- Holds the fixed ends of two parallel arms that guide a mower's floating cutter deck.
- Datum: the seat plane, on the centre line below the pivots; x points to the deck. Nominal pivot axes lie across, 9 and 41 mm above the seat.
- The arms are 41 mm wide and 14 mm deep. Their eyes are 6.15 mm, on 6 mm steel pins with 50.2 mm between head and clip. The pins must not turn in this part.
- The seat is four plastic bosses at x = 8 and 32, y = ±33 mm, for 4.2 mm screws.
- The deck's weight pulls the lower arm and pushes the upper one. The deck must still hang level.
- In a collision the lower pivot takes up to 400 N and the upper up to 310 N, in opposite directions along x.
- Dry, inside a sealed hull.
- 60,000 a year.

The two pivot forces oppose each other and tip the bracket with 310 x 41 - 400 x 9 = 9.1 N m. Two upright cheeks take this. Each is 4.2 mm thick at the foot, thins to 3.3 mm at the top for draft, and widens downward to 48 mm, so bending at the foot stays near 3 MPa. A 3 mm wall joins them behind the arms, and a 3 mm foot spreads out to the four screws.

The pins are pressed into 5.92 mm holes, so they turn only in the arms. A 200 N share on one lower hole, where the cheek is 4.0 mm thick, presses with 200 / (6 x 4.0) = 8 MPa, which suits PA6-GF30.

The load takes up 0.15 mm of play in each arm, in opposite directions. I set the lower holes 0.125 mm back and the upper ones 0.125 mm forward, which cancels most of the tilt.

It is injection moulded and parted under the foot. Two slides core the holes.

The part in CadQuery (millimetres):

```python
"""Arm bracket, in the mower's coordinates: the brief's datum lies at (-294, -45, 113), with x toward the deck and z up."""

import math
import cadquery as cq

WALL = 3  # foot and rear wall
BIG_CLEAR = 4.6
CUTTER_AT = (-156, -45)
ARM_X = -294
ARM_Z = 122
ARM_GAP = 32
CHEEK_Y = 22.9
CHEEK_T = 4.2
PIN_SEAT = 5.92
ARM_SET = 0.125
BRACKET_Z = 113

ARM_PIVOTS = [(ARM_X, ARM_Z), (ARM_X, ARM_Z + ARM_GAP)]
BRACKET_PINS = [(x + way * ARM_SET, z) for (x, z), way in zip(ARM_PIVOTS, (-1, 1))]

y, top = CUTTER_AT[1], BRACKET_PINS[1][1] + 8

# foot, drafted 1 degree, with a notch open toward the deck
base = (
    cq.Sketch()
    .polygon([(-13, -26), (3, -39), (39, -39), (39, 39), (3, 39), (-13, 26), (-13, -26)])
    .vertices(">>X[1]")
    .fillet(4)
    .reset()
    .vertices("<X")
    .fillet(2)
    .reset()
    .vertices(">X")
    .fillet(5)
    .reset()
)
foot = cq.Workplane("XY", origin=(ARM_X, y, BRACKET_Z)).placeSketch(base).extrude(WALL, taper=1)

flare = WALL * math.tan(math.radians(1))
notch = (
    cq.Workplane("YX", origin=(ARM_X - 6 + 30, y, BRACKET_Z + WALL))
    .rect(2 * (CHEEK_Y - 2.2 + flare), 60 + 2 * flare)
    .extrude(WALL + 1, taper=1)
)
screws = (
    cq.Workplane("XY", origin=(ARM_X + 20, y, BRACKET_Z - 1))
    .rarray(24, 66, 2, 2)
    .circle(BIG_CLEAR / 2)
    .extrude(WALL + 2)
)

# cheeks: the side outline, thinning upward
side = (
    cq.Workplane("XZ", origin=(0, 100, 0))
    .polyline([
        (ARM_X - 12.4, BRACKET_Z + 1),
        (ARM_X + 36, BRACKET_Z + 1),
        (ARM_X + 7, top),
        (ARM_X - 11.4, top),
    ])
    .close()
    .extrude(200)
    .edges(cq.selectors.NearestToPointSelector((ARM_X + 7, 0, top)))
    .fillet(5)
)
cheeks = (
    cq.Workplane("XY", origin=(ARM_X, y, BRACKET_Z))
    .pushPoints([(0, -CHEEK_Y), (0, CHEEK_Y)])
    .rect(200, CHEEK_T)
    .extrude(top + 1 - BRACKET_Z, taper=0.5)
    .intersect(side)
)

rear_wall = (
    cq.Workplane("XY", origin=(ARM_X - 10, y, BRACKET_Z + 1))
    .rect(WALL, 2 * CHEEK_Y)
    .extrude(top - 3 - (BRACKET_Z + 1), taper=0.5)
)

pins = (
    cq.Workplane("XZ", origin=(0, y + 30, 0))
    .pushPoints(BRACKET_PINS)
    .circle(PIN_SEAT / 2)
    .extrude(60)
)

result = foot.cut(notch).cut(screws).union(cheeks).union(rear_wall).cut(pins)
```
